Coloured face of a centrifuge's control panel. It is laminated onto a clear film that already seals the panel, and shows the user where to press and look.

Datum: panel centreline (u), v up the slope.
- Film beneath: half width 68.5 at v -46, 58.5 at -84 and 43 at -106.5; lowest point at -115, top edge at v -17 in the middle. The sides run up towards half width 72 at v -14, where the top edge cuts them off: an arc of radius 1000 that rises towards the sides, with 5 mm corners. The two edges must match.
- Display: 85 x 23 must stay visible, centred at v -47.
- Six lamps, 2 mm across, at u 49, from v -36 downwards at 4.5 pitch.
- Eight keys at (±16, -73), (±38, -73), (±9, -91) and (±27, -91). The film flexes 0.3 mm over a dish about 14 across at each, and must stay free to do so.
- Wiped with 70% ethanol. Gloved fingers should find the keys by touch.
- Yearly need: 3,000.

The foil must mark the keys without stiffening them, so it is cut away over each one in a 14 mm circle, the size of the dish. The 0.2 mm step round each circle also guides a gloved finger.

PET matches the film beneath, so both move alike with temperature and stand the same cleaner.

The display gets an 85 x 23 window with 1 mm corners, and each lamp a 2 mm hole. The narrowest webs are the 2.5 mm between lamps; between keys at least 4 mm remains. That is enough for a steel-rule die to cut the sheet without tearing it.

The outline repeats the film's, including the shallow arc at the top and its 5 mm corners, so the two edges can be lined up by eye.

The model, in OpenSCAD:

```openscad
// Panel foil.

$fn = 96;

FOIL = [[72, -14], [68.5, -46], [58.5, -84], [43, -106.5], [0, -115]];
FOIL_T = 0.2;
KEYS = concat([for (u = [-38, -16, 16, 38]) [u, -73]],
              [for (u = [-27, -9, 9, 27]) [u, -91]]);
LAMPS = [for (k = [0:5]) [49, -36 - 4.5 * k]];
KEY_D = 14;
LCD_V = -47;
STEPS = 40;  // segments per span of the outline's curve
eps = 0.01;

// Length along the chords up to point i
function chord(p, i) = i == 0 ? 0 : chord(p, i - 1) + norm(p[i] - p[i - 1]);

// Slope at the first of four points, of the cubic through them
function end_slope(p, t) =
    let (a = (p[1] - p[0]) / (t[1] - t[0]),
         b = (p[2] - p[1]) / (t[2] - t[1]),
         c = (p[3] - p[2]) / (t[3] - t[2]),
         ab = (b - a) / (t[2] - t[0]),
         bc = (c - b) / (t[3] - t[1]),
         abc = (bc - ab) / (t[3] - t[0]))
    a + ab * (t[0] - t[1]) + abc * (t[0] - t[1]) * (t[0] - t[2]);

// Inner slopes that make the curvature continuous, by iteration
function relax(p, t, m, n) = n == 0 ? m :
    relax(p, t, [for (i = [0:len(p) - 1])
        i == 0 || i == len(p) - 1 ? m[i] :
        let (g = t[i] - t[i - 1], h = t[i + 1] - t[i])
        (3 * (h / g * (p[i] - p[i - 1]) + g / h * (p[i + 1] - p[i]))
            - h * m[i - 1] - g * m[i + 1]) / (2 * (g + h))
    ], n - 1);

function hermite(p, q, m, n, s) =
    (2 * s * s * s - 3 * s * s + 1) * p + (3 * s * s - 2 * s * s * s) * q
    + (s * s * s - 2 * s * s + s) * m + (s * s * s - s * s) * n;

// Smooth curve through the points
function spline(p) =
    let (e = len(p) - 1,
         t = [for (i = [0:e]) chord(p, i)],
         first = end_slope([for (i = [0:3]) p[i]], [for (i = [0:3]) t[i]]),
         last = end_slope([for (i = [0:3]) p[e - i]], [for (i = [0:3]) t[e - i]]),
         m = relax(p, t, [for (i = [0:e]) i == 0 ? first : i == e ? last : [0, 0]], 50))
    concat([for (i = [0:e - 1], k = [0:STEPS - 1])
        let (h = t[i + 1] - t[i])
        hermite(p[i], p[i + 1], h * m[i], h * m[i + 1], k / STEPS)], [p[e]]);

// The panel's outline, from its right half.
module shield(right) {
    e = len(right) - 1;
    polygon(spline(concat([for (i = [0:e - 1]) [-right[i][0], right[i][1]]],
                          [for (i = [e:-1:0]) right[i]])));
}

module foil_outline() {
    offset(r = 5) offset(delta = -5)
        difference() {
            shield(FOIL);
            translate([0, 1000 - 17]) circle(1000, $fn = 2880);
        }
}

linear_extrude(FOIL_T)
    difference() {
        foil_outline();
        translate([0, LCD_V])
            offset(r = 1) square([85 - 2, 23 - 2], center = true);
        for (p = KEYS) translate(p) circle(d = KEY_D);
        for (p = LAMPS) translate(p) circle(1);
    }
```
